On the deck of a round robot, a low wall hides the switches and cable outlets that sit below the payload plate.

Origin at the deck's middle, y rearward:
- Deck: 3 mm aluminium, 500 mm across. Its hatch is 170 mm wide and reaches back to a radius of 226 mm; the wall must stand clear round it.
- Payload plate: underside 35 mm above the deck. It must not rest on the wall.
- Two posts, 14 mm across corners, at (±111, 116).
- An outlet bracket, 166 mm wide, faces forward at y = 82. Customers reach its sockets from the front, so that side stays open.
- No load but knocks and cleaning. It is painted together with the deck.

Required: 200 a year, with no tooling of its own.

The wall has the same height all the way round, so a flat strip, bent round and stood on its edge, makes it in one piece. I use 5052 aluminium, 2 mm thick, because it is welded to an aluminium deck. The strip needs no tool of its own, and since the front is open there is no seam to close.

The height is 34 mm, which leaves 1 mm under the payload plate. The sides stand at x = ±100, clear of the hatch and 4 mm from the posts. The rear follows a radius of 238 mm, so a 12 mm ledge of deck remains behind it.

At the front each end turns inward by 15 mm, swept 20 degrees forward. These lips stiffen the free ends against knocks. They leave a mouth of 170 mm, which clears the outlet bracket by 2 mm a side. The bends have an inside radius of 2 mm, one thickness.

The model, in FreeCAD:

```python
"""Rear housing."""

import math
import FreeCAD as App
import Part
from FreeCAD import Vector

DRUM_R = 250
WALL_T = 2
HOUSING_X, HOUSING_Y, HOUSING_R, HOUSING_H = 100, 76, 238, 34
HOUSING_LIP, HOUSING_LIP_ANGLE = 15, 20
X, Y, Z = Vector(1, 0, 0), Vector(0, 1, 0), Vector(0, 0, 1)


def outline(corners):
    """A face through corners (u, v)."""
    points = [Vector(u, v, 0) for u, v in corners]
    return Part.Face(Part.makePolygon(points + points[:1]))


slope = math.radians(HOUSING_LIP_ANGLE)


def plan(inset):
    """The housing's plan, moved in by inset, as a solid of full height."""
    x = HOUSING_X - inset
    y = HOUSING_Y + inset / math.cos(slope) - inset * math.tan(slope)
    face = outline([(0, y - x * math.tan(slope)), (x, y), (x, DRUM_R), (-x, DRUM_R), (-x, y)])
    solid = face.extrude(Z * HOUSING_H).common(Part.makeCylinder(HOUSING_R - inset, HOUSING_H))
    corners = [e for e in solid.Edges
               if abs(e.CenterOfMass.x) > x - 0.1 and e.BoundBox.ZLength > HOUSING_H / 2]
    return solid.makeFillet(2 * WALL_T - inset, corners)


housing = plan(0).cut(plan(WALL_T))
turn = App.Rotation(Z, HOUSING_LIP_ANGLE)
tip = Vector(HOUSING_X, HOUSING_Y, 0) - turn.multVec(X) * HOUSING_LIP
across = turn.multVec(Y) * (4 * WALL_T)
mouth = [(0, 0)] + [(p.x, p.y) for p in (tip - across, tip + across)]
mouth_face = outline(mouth + [(-x, y) for x, y in mouth[:0:-1]])
housing = housing.cut(mouth_face.extrude(Z * HOUSING_H))

result = housing
Part.show(result)
```
